The plastic cover over a belt drive needs holding along its side, well away from the plate that carries everything.

Datum: w outward from the plate's face, u forward from the arm's middle, v up from the lower of two M5 threads in the plate at u = 84, v = 0 and 45.
- Cover: inner side at w = 93, M4 screws from outside at u = 50, v = -46, 68 and 181.
- Belt drive: fills u = 27 to 140 from v = 62 upward, out to w = 64.
- Belt and clamps: run up and down at u = 34 and below.
- The cover weighs about 0.35 kg: 5 N a screw.
- The cover comes off at every belt inspection, so its threads must last.
- 300 a year, indoors.

Two of the cover's three side screws lie above v = 62, where the drive fills everything out to w = 64. So the stay goes out below the drive and then climbs in front of it. It is a Z in 2 mm DC01: a foot on the plate with two M5 screws, a web 74 mm wide that runs out 93 mm, and an outer leg that carries a strip 247 mm tall and 23 mm wide. The web's top edge stops 4 mm under the drive, and the strip passes 27 mm in front of it.

The top screw sits 123 mm above the web. There 5 N bends the strip to about 50 N/mm2 at the middle screw's hole. It would give about 1 mm by itself, but the cover ties it in place once screwed on.

Clinch nuts give the three M4 screws steel threads that survive many openings. The part is one laser-cut blank with two bends, zinc plated. The strip's outline starts clear of the bend, so the brake's tool does not mark it.

The model, in CadQuery:

```python
"""Cover stay, drawn where it sits on the robot, from the robot's origin: x = w - 51, y = -356 - u, z = v + 490."""

import cadquery as cq

CLEAR = {3: 3.4, 4: 4.5, 5: 5.5, 6: 6.6, 8: 9, 10: 11, 12: 14}
CLINCH_HOLE = 5.4
CAP_WALL = 3
EG15 = dict(series="EG", block="CA", size=15, high=12.5, screw=4, sink=(7.5, 5.3), total=24, wide=34, long=57, holes=(26, 26), deep=6, kg_m=1.25, grams=150)
CROSS_X = (-165, -95)
SADDLE_X = (CROSS_X[1] + EG15["total"], CROSS_X[1] + EG15["total"] + 20)
COVER_X = 48
COVER_RECESS = 3
COVER_SIDE_SCREWS = [(-406, z) for z in (444, 558, 671)]
STAY_SCREWS = [(-440, z) for z in (490, 535)]
BOX_T = 2
STAY_X = COVER_X - COVER_RECESS - CAP_WALL

foot, top, web = SADDLE_X[1] + BOX_T / 2, STAY_X - BOX_T / 2, -426
half = BOX_T / 2
inner, outer = BOX_T, 2 * BOX_T  # bend radii

folded = (
    cq.Workplane("XY", origin=(0, 0, 474))
    .moveTo(foot - half, -450)
    .lineTo(foot - half, web + half - outer)
    .tangentArcPoint((outer, outer))
    .lineTo(top - half - inner, web + half)
    .tangentArcPoint((inner, inner))
    .lineTo(top - half, -396)
    .lineTo(top + half, -396)
    .lineTo(top + half, web - half + outer)
    .tangentArcPoint((-outer, -outer))
    .lineTo(foot + half + inner, web - half)
    .tangentArcPoint((-inner, -inner))
    .lineTo(foot + half, -450)
    .close()
    .extrude(548 - 474)
)

flange = (
    cq.Workplane("YZ", origin=(STAY_X - BOX_T, (web + 7 - 396) / 2, (434 + 681) / 2))
    .rect(-396 - (web + 7), 681 - 434)
    .extrude(BOX_T)
    .edges("|X")
    .fillet(3)
)

stay_holes = (
    cq.Workplane("YZ", origin=(SADDLE_X[1], 0, 0))
    .pushPoints(STAY_SCREWS)
    .circle(CLEAR[5] / 2)
    .extrude(BOX_T)
)

clinch_holes = (
    cq.Workplane("YZ", origin=(STAY_X - BOX_T, 0, 0))
    .pushPoints(COVER_SIDE_SCREWS)
    .circle(CLINCH_HOLE / 2)
    .extrude(BOX_T)
)

result = folded.union(flange).cut(stay_holes).cut(clinch_holes)
```
